Design the bar that joins a fold-down door to its hinge, stiffens the door's side and stops it at 90 degrees. One part must serve left and right. Datum: the hinge axis, door shut.

- The door's inner face is 5.5 mm in front. Its lower edge is 14 mm below.
- M3 studs, 16 mm long, stand on it 24.5, 80.5 and 136.5 mm up, and on one side an M4 earth stud, 20 mm long, 10.5 mm up. Weld collars are 4.5 and 5.5 mm wide, 0.7 mm high.
- A knurled 4 mm shaft enters sideways by 10.5 mm.
- The stop is a ledge facing down at axis height, starting 7 mm behind the axis. A wall stands 15 mm behind.
- Room: 13.5 mm wide, up to 148 mm above the axis. The studs stand 6.5 mm from its inner side, where the shaft comes out.

Door weight and a hand leaning on one corner put up to 2.3 N m on one bar. 400 a year.

The bar is milled from 6061 as a side profile 12 mm wide. Every feature is symmetrical across that width, so the same piece fits both sides.

Above the axis it is 9.5 mm thick and runs 144.5 mm up the door. Below, a 5.5 mm heel reaches down to the door's edge. Its back face lies in the plane of the axis, so at 90 degrees it lies flat under the ledge. If the heel touches only at its end, 14 mm out, 2.3 N m gives 164 N and about 27 MPa in the heel.

The shaft hole is reamed to 3.97 mm for a press fit. The stud holes are countersunk on the door side to clear the weld collars, so the bar sits flat. Both hands get the earth stud's hole.

The model, in FreeCAD:

```python
"""Hinge leaf. Stiffens a stile of the door. Its heel stops the open door under the ledge, so that the stop's force doesn't go through the studs.
The numbers are places in the whole machine, the layout; the solid's origin is on the hinge axis."""

import math
import FreeCAD as App
import Part
from FreeCAD import Vector

BACK, LEFT, RIGHT = Vector(0, 1, 0), Vector(-1, 0, 0), Vector(1, 0, 0)
DOOR_Z = (19.5, 210.2)
DOOR_T = 3
HINGE_Y = 8.5
HINGE_Z = 33.5
HINGE_PLAY = 0.5
HINGE_SHAFT = (4, 11)
LEAF_X, LEAF_W, LEAF_R, LEAF_TOP, LEAF_STUD_ZS = 144.5, 12, 4, 178, (58, 114, 170)
LEAF_T = HINGE_Y + LEAF_R - DOOR_T
LEAF_STUD = (3, 16)
DOOR_STUD = (4, 20)
SILL_NOSE_HALF = LEAF_X - LEAF_W / 2 - HINGE_PLAY
DOOR_EARTH_Z = 44

HINGE_AT = Vector(-SILL_NOSE_HALF, HINGE_Y, HINGE_Z)
DOOR_STUD_AT = Vector(-LEAF_X, DOOR_T, DOOR_EARTH_Z)
THREADS = {2.5: (0.45, 2.05, 2.9), 3: (0.5, 2.5, 3.4), 4: (0.7, 3.3, 4.5), 5: (0.8, 4.2, 5.5)}  # pitch, tap drill, clearance hole
STUDS_AT = [Vector(-LEAF_X, DOOR_T, z) for z in LEAF_STUD_ZS]


def profile(y, z):
    """The layout's y and z at the leaf's left side."""
    return Vector(-LEAF_X - LEAF_W / 2, y, z)


at = Vector(-LEAF_X, HINGE_Y, HINGE_Z)
r45 = LEAF_R * math.sqrt(0.5)
heel = Part.makePolygon([
    profile(HINGE_Y + LEAF_R, HINGE_Z),
    profile(HINGE_Y + LEAF_R, LEAF_TOP),
    profile(DOOR_T, LEAF_TOP),
    profile(DOOR_T, DOOR_Z[0]),
    profile(HINGE_Y, DOOR_Z[0]),
    profile(HINGE_Y, HINGE_Z - LEAF_R),
])
knuckle = Part.Arc(
    profile(HINGE_Y, HINGE_Z - LEAF_R),
    profile(HINGE_Y + r45, HINGE_Z - r45),
    profile(HINGE_Y + LEAF_R, HINGE_Z),
).toShape()
side = Part.Face(Part.Wire(heel.Edges + [knuckle]))
part = side.extrude(RIGHT * LEAF_W)

corner = Vector(-LEAF_X, HINGE_Y, HINGE_Z - LEAF_R)
part = part.makeFillet(2.1, [e for e in part.Edges if e.CenterOfMass.distanceToPoint(corner) < 0.01])

cuts = []
for places, (d, _) in ((STUDS_AT, LEAF_STUD), ([DOOR_STUD_AT], DOOR_STUD)):
    for place in places:
        cuts.append(Part.makeCylinder(THREADS[d][2] / 2, LEAF_T, place, BACK))
        cuts.append(Part.makeCone(d / 2 + 1.6, 0, d / 2 + 1.6, place, BACK))  # room for the studs' weld collars
cuts.append(Part.makeCylinder((HINGE_SHAFT[0] - 0.03) / 2, 2 * LEAF_W, HINGE_AT, LEFT))
for tool in cuts:
    part = part.cut(tool)

result = part.translated(at * -1)
Part.show(result)
```
